Dust must stay out of a robot's wrist, and oil in, where the tool flange comes out. The same cover has to clamp the flange bearing's outer ring.

Take the housing's front face as z 0, forward positive. The bearing, 40 × 65 × 10, ends flush with it, in an 86 mm housing with flats 74 apart. A shim behind its split outer ring is chosen at assembly to bring the ring just proud, so that the cover clamps it. Liquid flange sealant closes the joint between housing and cover. Six M4 screws come from the front at 38.5 mm radius, at 50, 90 and 130° to each side of a line square to the flats, and run through to the wrist body. The turning flange is 48 mm across up to z 2.5, then 60 up to z 14, then 63. A 60 × 70 × 7 lip seal runs on the 60 mm part.

The wrist swings in a fork 76 mm wide. When it points down, the tool's 25 kg hangs on this cover through the bearing's ring. Held level, the same tool tilts the bearing with up to 38 N m: the wrist's drive holds 56 N m, so the 25 kg can lie 229 mm from the wrist's axis, which is 156 mm from the bearing's middle. 100 a year.

This is a ring with two jobs, so it has two bores. At the rear, a 58 mm bore leaves a lip that overlaps the bearing's outer ring by 3.5 mm all round and clamps it. The lip is 2 mm thick, because the flange grows to 60 mm at z 2.5; half a millimetre of running gap remains. The tool's 245 N shears the lip with only 245 / (π × 65 × 2) = 0.6 MPa. Bending counts for more, as the ring presses on a circle of about 61.5 mm, 4.25 mm inside the seal's bore, where the lip is rooted. Held level, the tool's 38 N m puts up to 4 × 38 000 / (π × 61.5²) = 12.8 N on each millimetre of that circle, and bends the lip with 6 × 12.8 × 4.25 / 2² = 82 MPa. 7075-T6 yields at about 500 MPa, so the lip holds. In front, a 70 mm bore, 7 deep, takes the seal flush. That makes the cap 9 mm thick.

Outside it continues the housing: 86 mm, with flats at 74 that clear the fork by 1 mm each side. Six 4.5 mm holes pass the screws. Only 1.25 mm of metal is left between each hole and the seal's bore, so I use 7075-T6, whose high yield strength guards that spot when the seal is pressed in.

It is turned, drilled, then flattened on the mill, and black anodised with the fits masked.

The model, in CadQuery:

```python
"""Seal cap. The housing's front face, z 0 in the brief, lies at z = 78 here; forward is +z."""

import math
import cadquery as cq

CLEAR = {3: 3.4, 4: 4.5, 5: 5.5, 6: 6.6, 8: 9, 10: 11, 12: 13.5, 16: 18}


def polar(r, angle):
    return r * math.cos(math.radians(angle)), r * math.sin(math.radians(angle))


PRONG_INSIDE = 38
WRIST_HALF = PRONG_INSIDE - 1
WRIST_D = 86
CAP_BACK = 78
CAP_FRONT = 87
NOSE_SCREWS = [polar(38.5, side * angle) for side in (1, -1) for angle in (50, 90, 130)]
FLANGE_SEAL = (60, 70, 7)
BORE_D = 58
EDGE = 0.3

# The turned ring, with the seal's seat open to the front
cap = (
    cq.Workplane("XY", origin=(0, 0, CAP_BACK))
    .circle(WRIST_D / 2)
    .extrude(CAP_FRONT - CAP_BACK)
    .faces(">Z")
    .workplane(origin=(0, 0, CAP_FRONT))
    .cboreHole(BORE_D, FLANGE_SEAL[1], FLANGE_SEAL[2])
)

# Every outer corner chamfered: both end faces, then the bore's edge at the seat
cap = cap.faces("<Z or >Z").edges().chamfer(EDGE)
cap = cap.edges("%CIRCLE").edges(cq.selectors.RadiusNthSelector(0)).edges(">Z").chamfer(EDGE)

# Screws
cap = (
    cap.faces(">Z")
    .workplane(origin=(0, 0, CAP_FRONT))
    .pushPoints(NOSE_SCREWS)
    .hole(CLEAR[4])
)

# Flats
between_flats = (
    cq.Workplane("XY", origin=(0, 0, CAP_BACK - 1))
    .rect(2 * WRIST_HALF, WRIST_D + 10)
    .extrude(CAP_FRONT - CAP_BACK + 2)
)

result = cap.intersect(between_flats)
```
